Under the nose of a drone, a camera hangs on four rubber dampers. This part holds the dampers and ties them to the airframe. Datum: the camera's vertical pan axis, at the level where the dampers' upper necks begin; x right, y forward, z up, in mm.
- Dampers: at (±63, ±55). Each buttons by a 12 neck into a plate 3 thick, from z 0 to 3.
- Airframe, below: two M3 inserts facing down at (±56, -83), z 30.
- Airframe, front: two M3 inserts facing forward at x ±16, z 54, on a face at y -3.
- Load: 0.93 kg in a landing of 7 g, which is 64 N in all or 16 N a damper.
- Stay within x ±80 and y 75, clear of the rotors, and leave the middle open for the camera's socket and cable.
- Keep it light. Outdoors; 20,000 a year.

Four far corners and an open middle call for a lattice, not a plate. I mould it in one piece from glass-filled nylon; a welded or milled frame would cost work on every one.

Each damper sits in a ring 19 mm across and 3 mm thick. Bars 4.5 mm wide and 5 mm high join the rings along both sides and across the rear. The rear rings hang from the two lower inserts by bars 8 mm high. The front ones would overhang, so a strut 7 mm high climbs from each to a small plate on the nose face. At 16 N a damper, the strut pulls with 16 × 75/47 = 26 N, about 1 MPa; the damper's offset from the strut adds a few MPa in bending. A cross tie joins the two struts.

The rear bars need help where they meet the feet. Alone, each would catch only the edge of its foot, in a neck about 2.2 mm thick and 4.1 mm wide, and the damper 24 mm away bends it with about 16 × 24 = 384 N mm: some 116 MPa, where damp glass-filled nylon breaks at roughly 100. So a web fills the corner above each bar, level at z 29.5 from the foot to 3 mm beyond the foot's edge. It starts a little narrower than the bar, so that the mould still lifts off, and is 3.4 mm wide at its top. The neck is now 3.5 mm thick. Even at 3.4 mm wide throughout, it would see 384 / (3.4 × 3.5² / 6), or about 55 MPa.

All bars have 2° of draft and narrow upward, so the mould's upper half lifts off them; the parting line steps along their undersides. Only the two holes in the nose plate need a slide.

CAD program (CadQuery, mm):

```python
"""Payload bracket. The solid's x and y run from the pan axis, but its z 231 is the brief's z 0.

BRACKET_FOOT and STAY_Y count y from the airframe's origin, 135 behind the pan axis.
"""

from math import radians, tan
import cadquery as cq

FINE_DRAFT = 0.6
M3_CLEAR = 3.4
GIMBAL_Y = 135
BELLY_Z = 261
BRACKET_FOOT, STAY_SCREW, STAY_Y = (56, 52), (16, 285), 132
DAMPER = (63, 55)
DAMPER_NECK = 12
EYE_D = 19
EYE_T = 3
BRACKET_Z = 231
BAR_W = 4.5
BAR_H = 5
STAY_TOP, STAY_PLATE = (24, 278), (54, 4, 13)


def slope(angle):
    return tan(radians(angle))


def pair(x, y):
    """The point and its mirror image across x = 0."""
    return [(x, y), (-x, y)]


def bar(a, b, w=BAR_W, h=BAR_H):
    """A drafted lattice bar whose underside runs from a to b."""
    a, b = cq.Vector(a), cq.Vector(b)
    along = (b - a).normalized()
    side = cq.Vector(0, 0, 1).cross(b - a).normalized()
    loops = [
        [
            p + along * (i * lean) + side * (j * (w / 2 - lean)) + cq.Vector(0, 0, up)
            for p, i, j in ((a, 1, -1), (b, -1, -1), (b, -1, 1), (a, 1, 1))
        ]
        for up, lean in ((0, 0), (h, h * slope(2)))
    ]
    walls = [[loops[0][k - 1], loops[0][k], loops[1][k], loops[1][k - 1]] for k in range(4)]
    faces = [cq.Face.makeFromWires(cq.Wire.makePolygon(loop, close=True)) for loop in (*loops, *walls)]
    return cq.Solid.makeSolid(cq.Shell.makeShell(faces))


BRACKET_FEET = pair(BRACKET_FOOT[0], BRACKET_FOOT[1] - GIMBAL_Y)

(x, y), z, reach = DAMPER, BRACKET_Z, EYE_D / 2 - 1.5
plate_w, plate_t, plate_h = STAY_PLATE
plate_y, foot_z = STAY_Y - GIMBAL_Y + plate_t / 2, BELLY_Z - 4

eyes = cq.Workplane(origin=(0, 0, z)).rarray(2 * x, 2 * y, 2, 2).circle(EYE_D / 2).extrude(EYE_T, taper=2)
feet = (
    cq.Workplane(origin=(0, 0, foot_z))
    .pushPoints(BRACKET_FEET)
    .circle(11 / 2)
    .extrude(BELLY_Z - foot_z, taper=2)
)
plate = (
    cq.Workplane(origin=(0, plate_y, STAY_TOP[1]))
    .placeSketch(cq.Sketch().rect(plate_w, plate_t).vertices().fillet(1))
    .extrude(plate_h, taper=FINE_DRAFT)
)

top, low = cq.Vector(STAY_TOP[0], plate_y + 1.5, STAY_TOP[1]), cq.Vector(x - 5, y - 6.5, z)
tie = low + (top - low) * 0.3
bars = [
    bar((reach - x, -y, z), (x - reach, -y, z)),
    bar((-tie.x, tie.y, tie.z + 1), (tie.x, tie.y, tie.z + 1), h=4),
]
for side, (foot_x, foot_y) in zip((1, -1), BRACKET_FEET):
    bars.append(bar((side * x, reach - y, z), (side * x, y - reach, z)))
    bars.append(bar((side * low.x, low.y, z), (side * top.x, top.y, top.z), h=7))
    bars.append(bar((side * (x - 2), -y - reach, z), (foot_x, foot_y + 4, foot_z - 4.5), h=8))
    # A level web over the bar's upper end deepens its neck at the foot
    bars.append(bar((foot_x + side * 1.5, foot_y + 8.8, foot_z - 4), (foot_x, foot_y + 4.2, foot_z - 4), w=3.9, h=7.5))

bracket = eyes.union(feet).union(plate)
for b in bars:
    bracket = bracket.union(cq.Workplane(obj=b))

damper_necks = cq.Workplane(origin=(0, 0, z)).rarray(2 * x, 2 * y, 2, 2).circle(DAMPER_NECK / 2).extrude(EYE_T)
foot_holes = (
    cq.Workplane(origin=(0, 0, foot_z))
    .pushPoints(BRACKET_FEET)
    .circle(M3_CLEAR / 2)
    .extrude(BELLY_Z - foot_z)
)
stay_holes = (
    cq.Workplane("XZ", origin=(0, plate_y + plate_t, 0))
    .pushPoints(pair(*STAY_SCREW))
    .circle(M3_CLEAR / 2)
    .extrude(2 * plate_t)
)

result = bracket.cut(damper_necks).cut(foot_holes).cut(stay_holes)
```
